- Job: carries the base motor's drive into the hollow reducer that turns a painting robot.
- Datum: the reducer's input face, on its axis; heights go up from there.
- Input: 100 mm flange with a spigot 67.96 mm across and 3 mm high, and six M5 threads on an 87 mm circle. It locates the gear.
- Motor pinion: module 2, 23 teeth, 111 mm from the axis, teeth from -1 to 18 mm.
- A fixed cable tube, 60 mm outside, passes through the middle.
- Steadying ball bearing 70 × 90 × 10 mm, from 24 to 34 mm; its outer ring floats.
- Room: 190 mm across, with its roof at 24 mm round the bearing.
- Load: 78 N m peak, reversing, at up to 650 rpm, in grease.
- 300 a year.

The 111 mm centre distance and module 2 leave 111 − 23 = 88 teeth for this gear. Its tip circle is 180 mm, 5 mm inside the room all round.

At 78 N m the teeth carry 78 / 0.088 = 890 N. A face 16 mm wide takes that lightly and stays inside the pinion's width at both ends. The load reverses for years, so wear matters most. I use 16MnCr5, turned from hollow bar, hobbed and case hardened.

A 68 mm recess, 4 mm deep, centres the gear on the input's spigot. Six 5.5 mm holes take M5 screws. Their heads stand on the gear's face and end 3 mm under the roof.

Above the teeth, a 75 mm shoulder carries the bearing at 24 mm, on a journal ground to 70.02 mm for a press fit. The 64 mm bore clears the fixed tube by 2 mm all round. Recess and journal are both ground, because they decide how true the teeth run.

The part in build123d (millimetres):

```python
"""Centre gear. The brief's datum, the reducer's input face, lies at z = 284 here."""

import math
from dataclasses import dataclass, replace
from build123d import *

HERE = Location()
FLIP = Rot(180, 0, 0)
LEAD = 0.6  # lead-in chamfer of seats and spigots
TIGHT = 0.02  # of a bearing ring or pin that is pressed
PITCH = {3: 0.5, 4: 0.7, 5: 0.8, 6: 1, 8: 1.25, 10: 1.5, 12: 1.75, 14: 2, 16: 2}
CLEAR = {3: 3.4, 4: 4.5, 5: 5.5, 6: 6.6, 8: 9, 10: 11, 12: 13.5, 14: 15.5, 16: 17.5}
SINK = {3: 6.5, 4: 8, 5: 10, 6: 11, 8: 15, 10: 18, 12: 20, 14: 24, 16: 26}
POINT = math.tan(math.radians(20))  # cone of a 140 degree drill


def polar(r, angle):
    return r * math.cos(math.radians(angle)), r * math.sin(math.radians(angle))


def circle_of(count, diameter, first=0):
    return tuple(polar(diameter / 2, first + 360 * k / count) for k in range(count))


def cut(*tools):
    add(list(tools), mode=Mode.SUBTRACT)


def corner_points(profile):
    """The corners of a half section (r, z) or (r, z, chamfer)."""
    points = []
    for before, (r, z, *chamfer_size), after in zip(profile[-1:] + profile[:-1], profile, profile[1:] + profile[:1]):
        for other in (before, after) if chamfer_size else ():
            share = chamfer_size[0] / math.dist((r, z), other[:2])
            points.append((r + (other[0] - r) * share, z + (other[1] - z) * share))
        points += [] if chamfer_size else [(r, z)]
    return points


def half_section(profile):
    return Face(Wire.make_polygon([(r, 0, z) for r, z in corner_points(profile)]))


def turned(profile, at=HERE):
    return at * Solid.revolve(half_section(profile), 360, Axis.Z)


@dataclass(frozen=True)
class Bolts:
    """A group of screws: M size, length, places, the z under the heads and the z of the tapped face."""
    size: int
    length: int
    points: tuple
    seat: float
    face: float
    at: Location = None
    through: float = 0  # thickness of the tapped wall, where the thread goes through it
    fine: float = 0  # pitch, where it is not the coarse one

    def on(self, frame):
        return replace(self, at=frame * (self.at or HERE))

    def places(self, z):
        """A frame at each screw, at height z, with +z toward the head."""
        return [(self.at or HERE) * Pos(x, y, z) * (HERE if self.seat >= self.face else FLIP) for x, y in self.points]

    @property
    def pitch(self):
        return self.fine or PITCH[self.size]

    @property
    def thread(self):
        return self.through or math.ceil(self.length - abs(self.seat - self.face) + 1.5 * self.pitch)

    @property
    def drilled(self):
        return self.thread + math.ceil(2 * self.pitch)

    def passages(self, sink=0):
        """Clearance holes, with counterbores or spot faces that reach sink above the seat."""
        r, big, grip = CLEAR[self.size] / 2, SINK[self.size] / 2, abs(self.seat - self.face)
        top = [(r, 0), (big, 0), (big, sink), (0, sink)] if sink else [(r, 0.01), (0, 0.01)]
        return [turned([(0, -grip - 0.01), (r, -grip - 0.01), *top], at) for at in self.places(self.seat)]

    def tapped(self):
        r, core = self.size / 2, (self.size - self.pitch) / 2
        end = [] if self.through else [(core, -self.thread), (core, -self.drilled)]
        tip = -self.through if self.through else -self.drilled - core * POINT
        return [turned([(0, 0.01), (r, 0.01), (r, -self.thread), *end, (0, tip)], at) for at in self.places(self.face)]

    def threads(self):
        return [{"male": False, "d": self.size, "pitch": self.pitch, "from": list(at.position), "to": list((at * Pos(0, 0, -self.thread)).position)} for at in self.places(self.face)]


J1_MODULE = 2
J1_WHEEL_TEETH = 88
PRESSURE = math.radians(20)


def half_tooth(module, teeth, r, backlash):
    """Half the angle that an involute tooth takes up at radius r."""
    base = module * teeth / 2 * math.cos(PRESSURE)
    roll = math.acos(min(base / r, 1))
    return (math.pi / 2 - backlash / module) / teeth + math.tan(PRESSURE) - PRESSURE - math.tan(roll) + roll


def tooth_gap(module, teeth, place, backlash):
    """The outline of one gap; place(r, angle from its middle) gives its points."""
    pitch = module * teeth / 2
    root, start, out = pitch - 1.25 * module, max(pitch * math.cos(PRESSURE), pitch - 1.25 * module), pitch + 1.3 * module
    flanks = [[place(r, way * (math.pi / teeth - half_tooth(module, teeth, r, backlash))) for r in (root, start, (3 * start + pitch) / 4, pitch, (pitch + out) / 2, out)] for way in (1, -1)]
    edges = [Edge.make_spline(flank[1:]) for flank in flanks] + [Edge.make_line(flanks[0][k], flanks[1][k]) for k in (0, -1)]
    return Wire(edges + [Edge.make_line(*flank[:2]) for flank in flanks if start > root])


@dataclass(frozen=True)
class Spur:
    """Spur teeth from z0 to z1, one of them on +x."""
    module: float
    teeth: int
    z0: float
    z1: float
    backlash: float = 0.1  # off each tooth

    @property
    def tip(self):
        return self.module * (self.teeth + 2) / 2

    def gaps(self):
        outline = tooth_gap(self.module, self.teeth, lambda r, a: Vector(r * math.cos(a), r * math.sin(a), self.z0 - 0.01), self.backlash)
        gap = Solid.extrude(Face(outline), (0, 0, self.z1 - self.z0 + 0.02))
        return [Rot(0, 0, (k + 0.5) * 360 / self.teeth) * gap for k in range(self.teeth)]


def lathe_piece(profile, *cuts):
    with BuildPart() as piece:
        revolve(half_section(profile), Axis.Z)
        if cuts:
            cut(*cuts)
    return piece.part


CENTRE_TEETH = Spur(J1_MODULE, J1_WHEEL_TEETH, 284, 300)
CENTRE_JOURNAL = (70 + TIGHT) / 2
CENTRE_GEAR = [(34, 284, LEAD), (CENTRE_TEETH.tip, 284), (CENTRE_TEETH.tip, 300), (37.5, 300, 1), (37.5, 308), (CENTRE_JOURNAL, 308), (CENTRE_JOURNAL, 318, LEAD), (32, 318, LEAD), (32, 288), (34, 288)]
CENTRE_BOLTS = Bolts(5, 25, circle_of(6, 87), CENTRE_TEETH.z1, CENTRE_TEETH.z0, through=12)

result = lathe_piece(CENTRE_GEAR, *CENTRE_TEETH.gaps(), *CENTRE_BOLTS.passages())
```
